A motor's speed controller rides on top of a drone's arm tube, just inboard of the motor, in the rotor's downwash. It needs a cover that holds it, cools it and keeps knocks off.

Datum: the rotor's axis, x outward, heights from the axis of the 40 mm tube. The potted controller is 78 x 39 x 16 mm, centred at x = -113. Its underside must sit at height 24, where it presses a cable seal. At an assumed 2% loss it gives off about 25 W in hover. Three 4.5 mm leads leave its outboard end at height 31, side by side over 15 mm.

The motor's mount offers a tab with its top at 27, starting at x = -66, with screws from below for M3 threads at x = -59.5, y = ±17. The motor's rim begins at x = -52. Inboard, a 7.6 mm wide cable tie round the tube may be used. 1,800 a year, in spray.

The housing is the controller's heat sink, so metal must touch its top. I mill it from 6061-T6 and anodise it.

The pocket is 82 x 42 mm with its ceiling at height 40. The 16 mm controller is bedded against that ceiling, which puts its underside at 24 as asked. The roof is 8 mm thick. Five slots, 4 mm wide and 6 mm deep, leave fins in the downwash and 2 mm of metal above the controller. Its temperature is still to be tested.

The 3 mm side walls reach down past the tube's crown to height 6, and the solid ends are bored to sit on the tube. The outboard end steps up to lie on the tab, with two M3 threads 8 mm deep. A 16 mm wide tunnel lets the leads through.

At the inboard end a tongue, 10 mm long and 14 mm wide, takes the tie. This end needs no hole in the tube.

CAD program (build123d, mm):

```python
"""Controller housing."""

from build123d import *

TUBE_D = 40
POD_D = 104
POD_FLOOR = 27
TAB_END = -66
LEAD_NOTCH = 16
HOUSING_FROM, HOUSING_TO, HOUSING_W, HOUSING_SKIRT, HOUSING_TOP, HOUSING_BEVEL = -160, -53, 48, 6, 48, 7
HOUSING_POCKET = (-113, 82, 42, 40)  # middle, length, width, ceiling
HOUSING_SCREWS, HOUSING_TAP = [(-59.5, -17), (-59.5, 17)], 8
POCKET_R, LEAD_ROOF = 5.5, 36
TONGUE_L, TONGUE_W, TONGUE_TOP = 10, 14, 23.5
FIN_SLOTS, FIN_SLOT, FIN_PITCH, FIN_DEEP, FIN_FROM = 5, 4, 6.5, 6, -148
ABOVE = (Align.CENTER, Align.CENTER, Align.MIN)
ALONG_X = (0, 90, 0)


def outline(corners, plane=Plane.XY):
    """A polygon; a third number at a corner is its radius."""
    with BuildSketch(plane) as sketch:
        Polygon(*[corner[:2] for corner in corners], align=None)
        for corner in corners:
            if len(corner) > 2:
                fillet(sketch.vertices().sort_by_distance((*corner[:2], 0))[0], corner[2])
    return sketch.sketch


HOUSING_STEP = TAB_END - 1


def housing_plan(tongue=True):
    half, lip = HOUSING_W / 2, TONGUE_W / 2
    side = [(HOUSING_FROM - TONGUE_L, lip), (HOUSING_FROM, lip, 5.5)] * tongue + [(HOUSING_FROM, half, 8), (HOUSING_TO, half)]
    return outline([*[(x, -y, *r) for x, y, *r in side], *reversed(side)])


middle, length, width, ceiling = HOUSING_POCKET
with BuildPart() as housing:
    extrude(Pos(0, 0, HOUSING_SKIRT) * housing_plan(False), HOUSING_TOP - HOUSING_SKIRT)
    chamfer(housing.edges().group_by(Axis.Z)[-1].filter_by(lambda e: e.center().X < HOUSING_TO - 1), HOUSING_BEVEL)
    extrude(Pos(0, 0, HOUSING_SKIRT) * housing_plan(), TONGUE_TOP - HOUSING_SKIRT)
    with Locations((HOUSING_FROM, 0, 0)):
        Cylinder(TUBE_D / 2, 3 * length, rotation=ALONG_X, mode=Mode.SUBTRACT)
    with Locations((HOUSING_STEP, 0, POD_FLOOR)):  # this end lies on the mount's tab
        Box(30, POD_D, POD_FLOOR, align=(Align.MIN, Align.CENTER, Align.MAX), mode=Mode.SUBTRACT)
    with BuildSketch():
        with Locations((middle, 0)):
            RectangleRounded(length, width, POCKET_R)
    extrude(amount=ceiling, mode=Mode.SUBTRACT)
    with Locations((middle, 0, 0)):
        Box(length, LEAD_NOTCH, LEAD_ROOF, align=(Align.MIN, Align.CENTER, Align.MIN), mode=Mode.SUBTRACT)
    with BuildSketch(Plane.XY.offset(HOUSING_TOP)):
        with Locations((FIN_FROM + 50, 0)), GridLocations(0, FIN_PITCH, 1, FIN_SLOTS):
            SlotOverall(100, FIN_SLOT)
    extrude(amount=-FIN_DEEP, mode=Mode.SUBTRACT)
    with Locations(*[(x, y, POD_FLOOR) for x, y in HOUSING_SCREWS]):
        Cylinder(1.5, HOUSING_TAP, align=ABOVE, mode=Mode.SUBTRACT)
        Cylinder(1.25, HOUSING_TAP + 3, align=ABOVE, mode=Mode.SUBTRACT)

result = housing.part
```
